- Lets a vacuum gauge be clamped to the side of a diffusion pump, close to its inlet.
- Position: its axis is radial, 70 mm below the inlet's sealing face and midway between two inlet bolts.
- Pump wall: mild steel, from 400 to 410 mm from the pump's axis, with a 28 mm hole.
- Gauge side: KF25, so 40 mm outside with a 15° back, and a recess for a 26 mm centring ring that enters 2.05 mm.
- The swing clamp is 16 mm wide, 26 mm at its wing nut, and reaches 38 mm above the port's axis. The inlet flange's underside is 46 mm above that axis.
- High vacuum inside, 1 bar outside. 
- 60 pieces a year.

KF25 settles the outer end, and the hole in the wall settles the neck. What remains is the length and the material.

It is 45 mm long and starts 1 mm inside the pump's bore, which puts the face 34 mm outside the wall. The clamp then closes with 23 mm free behind its wing nut.

The face has to stay bare to seal. Stainless 304 doesn't rust there, and it can be welded to the mild steel wall.

The port is turned from bar: neck and bore first, then the KF face. The neck is 27.8 mm, an easy fit in the 28 mm hole. A 23 mm bore leaves it 2.4 mm of wall for the weld. The recess is 26.2 mm across and 2.5 mm deep, so the centring ring has 0.1 mm of play all round and doesn't touch bottom.

The model, in FreeCAD:

```python
"""Gauge port, turned about z. z = 0 is its inner end, 399 mm from the pump's axis, and z points outward."""

from math import radians, tan

import FreeCAD as App
import Part
from FreeCAD import Vector

WELD_GAP = 0.2
GAUGE_D = 28
GAUGE_L = 45


def turned(*profile):
    points = [Vector(r, 0, z) for r, z in profile]
    face = Part.Face(Part.makePolygon(points + points[:1]))
    return face.revolve(Vector(0, 0, 0), Vector(0, 0, 1), 360)


GAUGE_NECK = (GAUGE_D - WELD_GAP) / 2
GAUGE_OUT = [(GAUGE_NECK, 0), (GAUGE_NECK, GAUGE_L - 3 - (20 - GAUGE_NECK) * tan(radians(15))), (20, GAUGE_L - 3), (20, GAUGE_L)]
GAUGE_IN = [(13.1, GAUGE_L), (13.1, GAUGE_L - 2.5), (11.5, GAUGE_L - 2.5), (11.5, 0)]

result = turned(*GAUGE_OUT, *GAUGE_IN)
Part.show(result)
```
